Background: the controller of a costume gauntlet lies on the forearm, with leads plugged in along both long edges and two more at the elbow end. It needs a lid that hides it, yet lets every lead out.

Positions are from the axis of the front post, at the board's upper face; plus is towards the elbow.
- Board: 34 wide, centred, −4.5 to +56.5.
- Posts at 0 and +51 on the centreline, under 6.4 mm holes in the board. Their 6.2 mm sockets end 2.4 mm below the datum face. A 2.2 mm thread-forming screw rises through each to 3.5 mm above it.
- Lead loops over the board rise to 14 mm.
- Plugs and leads along the long edges and at the elbow end need 5 mm of height.
- Four supply leads come in from the front, about 5 mm high at −13 and rising to the loops over the board.
- A battery reaches in from the front to −7.2, its top at 2.8 mm.
- The next cover ends at −17.5.
- Load: 30 N down on any edge.
- 150 a year.

Leads pass out on both sides and at both ends, so the lid cannot stand on its rim. It stands on two 8 mm pillars that seat on the board over the posts. A 5.6 mm boss under each passes the board's hole into the socket and takes the screw, so the same two screws clamp lid, board and post.

The rim hangs 6.4 mm above the board, clear of the plugs, and the roof's underside is at 15.8 mm, clear of the lead loops. The plan is 73 x 40 mm, which covers the battery's end and overhangs the board by 3 mm a side.

30 N on an edge 20 mm from the centreline is 600 N mm. Each pillar resists tilting over half its 8 mm seat: about 75 N in each screw, or 150 N if one pillar takes it all. That is to be tested.

I print it in ABS, because free-hanging 1.6 mm edges need toughness. It prints top up, so the triangles on the roof come on the last layers. Only the two bosses then touch the bed: the rim starts 8.4 mm above it and the roof's underside 17.8 mm, so rim, roof and the pillars' seats need support.

The part in CadQuery (millimetres):

```python
"""Rear cover: x across the arm, y towards the elbow, z up. The brief's datum lies at x 0, y 155.5, z 55.6."""

import cadquery as cq

SIDES = (1, -1)
WALL = 2.4
LEAD_IN = 0.5
SCREW_PILOT = 1.75
LONG_SCREW = 9.5
ARM_R = 46
DECK = ARM_R + WALL
POSTS = [(0, 155.5), (0, 206.5)]
POST_TOP = DECK + 6
POST_WEB = 4.8
COVER_WALL, ROOF = 1.6, 2
RELIEF, BOSS_D = 0.7, 5.6
REAR_Y, REAR_LENGTH, REAR_WIDTH, REAR_BEVEL = 177.5, 73, 40, 5
REAR_SKIRT, REAR_EAVE, REAR_TOP = 62, 67.6, 73.4
REAR_PATTERN = (6, 153.5, 8.3, 1.5, 8.5, 7.5)
REAR_PILLAR_D, REAR_BOSS_L = 8, 2  # each pillar stands on the controller, over its post, and its boss reaches through into the socket
BOARD_T = 1.2


def hull(wall, roof):
    top = REAR_TOP - roof
    inset = wall + REAR_BEVEL * (1 - roof / (REAR_TOP - REAR_EAVE)) + 0.3 * wall
    return (
        cq.Workplane("XY", origin=(0, REAR_Y, REAR_SKIRT))
        .rect(REAR_WIDTH - 2 * wall, REAR_LENGTH - 2 * wall)
        .workplane(offset=REAR_EAVE - REAR_SKIRT)
        .rect(REAR_WIDTH - 2 * wall, REAR_LENGTH - 2 * wall)
        .workplane(offset=top - REAR_EAVE)
        .rect(REAR_WIDTH - 2 * inset, REAR_LENGTH - 2 * inset)
        .loft(ruled=True)
    )


def posts(d, z0, z1):
    return cq.Workplane("XY", origin=(0, 0, z0)).pushPoints(POSTS).circle(d / 2).extrude(z1 - z0)


def triangles(z, count, first, pitch, inner, outer, base, turned=0):
    sketch = cq.Workplane("XY", origin=(0, 0, z))
    for side in SIDES:
        for k in range(count):
            tip, foot = (inner, outer) if (k + turned) % 2 == 0 else (outer, inner)
            y = first + k * pitch
            sketch = sketch.polyline([(side * tip, y), (side * foot, y - base / 2), (side * foot, y + base / 2)]).close()
    return sketch


cover = hull(0, 0).cut(hull(COVER_WALL, ROOF))
cover = cover.union(triangles(REAR_TOP, *REAR_PATTERN, turned=1).extrude(RELIEF))

seat = POST_TOP + BOARD_T
foot = seat - REAR_BOSS_L
tip = POST_TOP - POST_WEB + LONG_SCREW
cover = cover.union(posts(REAR_PILLAR_D, seat, REAR_TOP - ROOF))

# Each boss stands in the socket of its post, and takes a screw from below.
cover = cover.union(posts(BOSS_D, foot, REAR_TOP - 1))
cover = cover.cut(posts(SCREW_PILOT, foot, tip + 0.8))
cover = cover.faces("<Z").edges().chamfer(LEAD_IN)

result = cover
```
